The lower chamber of our oil mist collector is a sheet wrapped round three sides and open at the front. Please design the piece that closes the front below the door. It keeps dripping oil inside and gives the door's seal its lower edge.

Measure from the cabinet's front face and underside. The side walls' front returns end 326 mm either side of centre, and their sealing lips start 30 mm up and stand 12 mm forward. The door's inner face is 18.5 mm forward. It carries a 10 mm sponge strip, 20 to 35 mm up, to be squeezed to 6.5 mm. Below, the hopper's rim starts 19 mm behind the front face, and two leg stubs meet the underside 5 mm behind it.

With the inlets blocked, suction may reach 1,800 Pa (estimated). Over the 652 x 592 mm doorway that is 695 N, of which this edge takes about 180 N. We build 400 a year.

One folded strip does three jobs here: floor, dam and sealing edge. It is 2.5 mm S235, laser-cut, folded twice, welded in and powder coated with the chamber. At 652 mm long it fits exactly between the side walls' returns.

The bottom flange runs 30 mm back, so it laps 11 mm over the hopper's rim and oil landing on it stays inside the weld. The upright is 30 mm high. That dams the doorway and brings the top edge level with the start of the side lips, so the seal meets one continuous frame.

At the top the sheet turns forward 12 mm. This leaves 18.5 - 12 = 6.5 mm to the door, the squeeze asked for, and only a 2.5 mm edge presses into the sponge.

The door's 180 N is 0.28 N per mm of length. Acting 27.5 mm above the flange, it bends the upright's foot to 0.28 x 27.5 / 1.04 = 7 MPa.

The part in OpenSCAD (millimetres):

```openscad
// Sill, drawn upside down: x = 0 is the cabinet's front face, with +x forward,
// and z = 0 is its underside, from which the upright runs down to z = -30.
// Give it half a turn about the x axis to bring it the right way up.

$fn = 96;

WALL = 2.5;
HALF = 356;
FLANGE = 30;
OPENING = HALF - FLANGE;
DOOR_FACE = 377;
SEAL_SET = 6.5;
LIP_OUT = DOOR_FACE - WALL - SEAL_SET - HALF;

height = FLANGE;

inner = WALL;
outer = inner + WALL;

// Centres of the two bends
low = [inner, outer - height];
high = [-outer, -outer];

// Points of a quarter arc that starts and ends at the given angles.
function arc(centre, radius, start, end) =
    let (steps = $fn / 4)
    [for (i = [0:steps])
        let (a = start + (end - start) * i / steps)
        centre + radius * [cos(a), sin(a)]];

// The section of the bent sheet: lip, web and flange.
module folded() {
    polygon(concat(
        [[LIP_OUT, WALL - height]],
        arc(low, inner, 270, 180),
        arc(high, outer, 0, 90),
        [[-FLANGE, 0], [-FLANGE, -WALL]],
        arc(high, inner, 90, 0),
        arc(low, outer, 180, 270),
        [[LIP_OUT, -height]]
    ));
}

rotate([90, 0, 0])
    linear_extrude(height = 2 * OPENING, center = true)
        folded();
```
